A plain guide in the end of a moving arm. It tows a loaded chair base by an upright spindle.

- Datum: the top face of the arm's holder, which is 40 mm thick.
- Seat in the holder: bore 57 mm right through, with a recess 60.5 mm wide and 4 mm deep at the top.
- Spindle: steel, 50 mm, nickel-plated. It turns without end and slides up and down.
- The spindle tilts as casters cross 3.2 mm strips, about 580 mm across the base.
- After a collapse the load stops 3 mm above the datum; nothing may stand proud.
- Side load: 4.2 kN at worst, if a caster jams. The direction reverses every 3 s.
- Indoor dust, no regular oiling.
- Quantity: 40 a year.

A steel spindle that turns and slides with little oil calls for bronze. Phosphor bronze also takes the knocks at each reversal. At 4.2 kN the load is 4,200 / 39 = 108 N per mm of length. The bore is 1 mm wider than the spindle, so an upright spindle touches only a strip about 3 mm wide. Hertz's formula, with a relative radius of 25 x 25.5 / 0.5 = 1,275 mm and a joint modulus of 80,000 MPa for steel on bronze, gives a peak of sqrt(108 x 80,000 / (3.14 x 1,275)) = 46 MPa. Phosphor bronze yields at well over 100 MPa, so it bears this while the spindle is upright. A spindle tilted by a strip or a jammed caster presses on the ends of the bore instead, where the peak is far higher and can dent the bronze. After a jam, look at both ends, and press in a new bush if the spindle catches.

The bore is 51 mm. Crossing a strip tilts the spindle by 3.2 / 580, or 0.2 mm over the bush's 40 mm length, so 1 mm of play keeps it from binding.

The outside is 57.09 mm, a press fit in the 57 mm seat, and its lower end is tapered to start straight. A 60 mm flange, 4 mm thick, sets the depth and lies flush in the recess, clear of a fallen load. The top of the bore has a 1 mm chamfer to lead the spindle in.

It is turned and bored in one chucking, which keeps the thin wall concentric, then faced.

CAD program (OpenSCAD, mm):

```openscad
// Bush.

$fn = 180;

LEAD_IN = 0.5;
CELL = 40;
BUSH_D = 57;
BUSH_BORE = 51;
BUSH_FLANGE_D = 60;
BUSH_FLANGE_T = 4;
BUSH_PRESS = 0.09;

// Revolves an outline of (diameter, z) about the z axis.
module turned(points) {
    rotate_extrude()
        polygon([for (p = points) [p[0] / 2, p[1]]]);
}

module bush() {
    d = BUSH_D + BUSH_PRESS;
    under = -BUSH_FLANGE_T;
    turned([
        [BUSH_BORE, -CELL],
        [d - 2 * LEAD_IN, -CELL],
        [d, 3 * LEAD_IN - CELL],
        [d, under],
        [BUSH_FLANGE_D, under],
        [BUSH_FLANGE_D, 0],
        [BUSH_BORE + 4 * LEAD_IN, 0],
        [BUSH_BORE, -2 * LEAD_IN]
    ]);
}

bush();
```
